A circuit board that switches a harvester's hydraulic valves is mounted on an upright steel panel inside the driver's console, with its long sides at top and bottom. It needs a cover against knocks, dropped screws and settling chaff.

Datum: panel face and middle of the board.
- Board: 150 x 90 mm, 1.6 mm thick, its underside 8 mm above the panel.
- At least 25 mm of free height above the board.
- Plugs on both long sides, within 60 mm of the middle. Their leads, up to 10 mm thick, leave 18 mm above the panel, and must stay plugged in while the cover goes on or off.
- Two M6 threads in the panel, 93 mm either way from the middle on the board's long axis.
- Clearance to other units on the panel: keep within 220 x 120 mm.
- Dry but dusty, up to 60 °C, constant vibration.
- 100 a year.

At 100 a year a mould isn't worth making, so the cover is printed from PA12 powder. The powder also carries the top and the ears during printing, so they need no supports.

It is a box open toward the panel, 162 x 102 mm and 45 mm high, with walls and top 3 mm thick. The board has 3 mm of air all round and 32 mm above it.

Each long side has a slot 132 mm wide and 28 mm high, open to the panel. The leads pass with 5 mm above them. An opening from 8 to 28 mm above the panel would also let them through, but its closed foot would force the plugs out before the cover could be lifted. With the slots, the cover goes on and off over the leads while they stay plugged in.

Two ears, 4 mm thick and 28 mm wide, take the M6 screws. Over the ears the cover is 206 mm long. The upper slot faces upward, so if it were left bare, dropped screws and chaff could fall through it on to the board, which the cover is there to prevent. A self-adhesive EPDM foam strip of 146 x 34 x 6 mm therefore covers it on the outside, from the panel up, slit 23 mm up from its foot at each lead. The strip reaches 57 mm from the middle, within the 60 mm allowed. Fine dust still gets in.

The model, in CadQuery, shows the printed cover without the foam strip:

```python
"""Board cover."""

import cadquery as cq

CLEARANCE = {6: 6.6}
BOARD = (150, 90)
BOARD_LEAD_Z = 18

x, y = BOARD[0] / 2 + 3, BOARD[1] / 2 + 3
length, width, height = BOARD[0] + 12, BOARD[1] + 12, 45

case = (
    cq.Workplane("XY")
    .box(length, width, height, centered=(True, True, False))
    .edges("|Z")
    .fillet(6)
)

# Two bolts through the ears of a case.
ears = (
    cq.Workplane("XY")
    .box(length + 44, 28, 4, centered=(True, True, False))
    .edges("|Z")
    .fillet(6)
    .faces(">Z")
    .workplane()
    .pushPoints([(-length / 2 - 12, 0), (length / 2 + 12, 0)])
    .hole(CLEARANCE[6])
)

cavity = (
    cq.Workplane("XY")
    .box(2 * x, 2 * y, 42, centered=(True, True, False))
    .edges("|Z")
    .fillet(3)
)

# slots for the leads, open to the panel; slit foam covers the upper one
slots = (
    cq.Workplane("XY", origin=(0, 0, -5))
    .box(2 * 66, 2 * (y + 5), BOARD_LEAD_Z + 15, centered=(True, True, False))
    .edges("|Y")
    .fillet(2)
)

result = case.union(ears).cut(cavity).cut(slots)
```
